The fixed part of a drone's outrunner motor holds two 10 x 22 x 6 mm bearings and the stator, and stands on a flat pod, 40 mm wide, with a 19 mm hole at its centre. Heights from the pod's top: bearings at 0 to 6 and 20 to 26 mm, with a spacer between their outer rings; a stator of 26.05 mm bore, glued on, its core from 10.5 to 25.5 mm and its windings from 7.5 to 28.5 mm; the turning bell's 70 mm skirt from 7 mm up, its plate from 29.5 mm, and its 13 mm hub coming down to 26 mm. Four M4 screws on a 34 mm circle come up 5 mm through the pod, and three 2.8 mm wires rise through a 10 mm hole in the pod, 27 mm from the axis and midway between two of the screws; the shaft pulls upward on the bearings' inner rings with 85 N, peak torque is 2.5 N·m, cooling air must pass up into the windings, spray mist is about, and 1,200 are needed a year.

Both bearings must share one axis, so the base is turned from 6061-T6, and both seats are bored in a single cut from below at 21.99 mm, 0.01 mm tight. Aluminium outgrows the steel rings by as much in about 40 °C of warming, so the bearings go in with retaining compound, which holds them when hot.

- **Thrust:** the shaft pulls the upper bearing up, so the bore ends in a 2 mm thick lip with a 19 mm hole. The bell's 13 mm hub passes through it. The pod's top backs the lower bearing.
- **Boss:** 26 mm outside, which leaves a 2 mm wall round the bearings. A 29 mm step at 10.5 mm seats the stator. The boss ends at 28 mm, 1.5 mm below the bell's plate.
- **Flange:** 70 mm across and 6 mm thick, thinning to 2.5 mm at the rim, with its top 1 mm below the bell's skirt. Its four M4 threads take 2.5 N·m at about 37 N each.
- **Vents:** six 8 mm holes, 27 mm from the axis, pass the air. Four open beside the pod and carry most of it; one also passes the wires, and the one opposite lies over the pod's closed top, where the thinning flange leaves it a gap of about 1.3 mm.

The model, in CadQuery:

```python
"""Motor base."""

import math
import cadquery as cq


def sin(degrees):
    return math.sin(math.radians(degrees))


def cos(degrees):
    return math.cos(math.radians(degrees))


def ring_of(radius, count, first=0):
    return [(radius * cos(first + 360 * i / count), radius * sin(first + 360 * i / count)) for i in range(count)]


LEAD_IN = 0.5
MOTOR_D, BASE_T, BASE_FOOT_D, BASE_RIM, BOSS_D, BOSS_TOP = 70, 6, 44, 2.5, 26, 28
BEARING_D = 22
BEARING_TOP = 26
LIP_D = 19
SEAT_D = BEARING_D - 0.01
MOTOR_HOLES, VENT_D, BASE_VENTS = ring_of(17, 4, 45), 8, ring_of(27, 6)
STATOR_Z = 10.5


def turned(profile):
    """A body of revolution about z from (radius, z) points."""
    return cq.Workplane("XZ").polyline(profile).close().revolve(360, (0, 0), (0, 1))


part = turned([
    (SEAT_D / 2, LEAD_IN),
    (SEAT_D / 2 + LEAD_IN, 0),
    (BASE_FOOT_D / 2, 0),
    (MOTOR_D / 2, BASE_T - BASE_RIM),
    (MOTOR_D / 2, BASE_T),
    (BOSS_D / 2 + 1.5, BASE_T),
    (BOSS_D / 2 + 1.5, STATOR_Z),
    (BOSS_D / 2, STATOR_Z),
    (BOSS_D / 2, BOSS_TOP - 0.5),
    (BOSS_D / 2 - 0.5, BOSS_TOP),
    (LIP_D / 2, BOSS_TOP),
    (LIP_D / 2, BEARING_TOP),
    (SEAT_D / 2, BEARING_TOP),
])
for d, places in ((4, MOTOR_HOLES), (VENT_D, BASE_VENTS)):
    part = part.cut(cq.Workplane("XY").pushPoints(places).circle(d / 2).extrude(BASE_T))

result = part
```
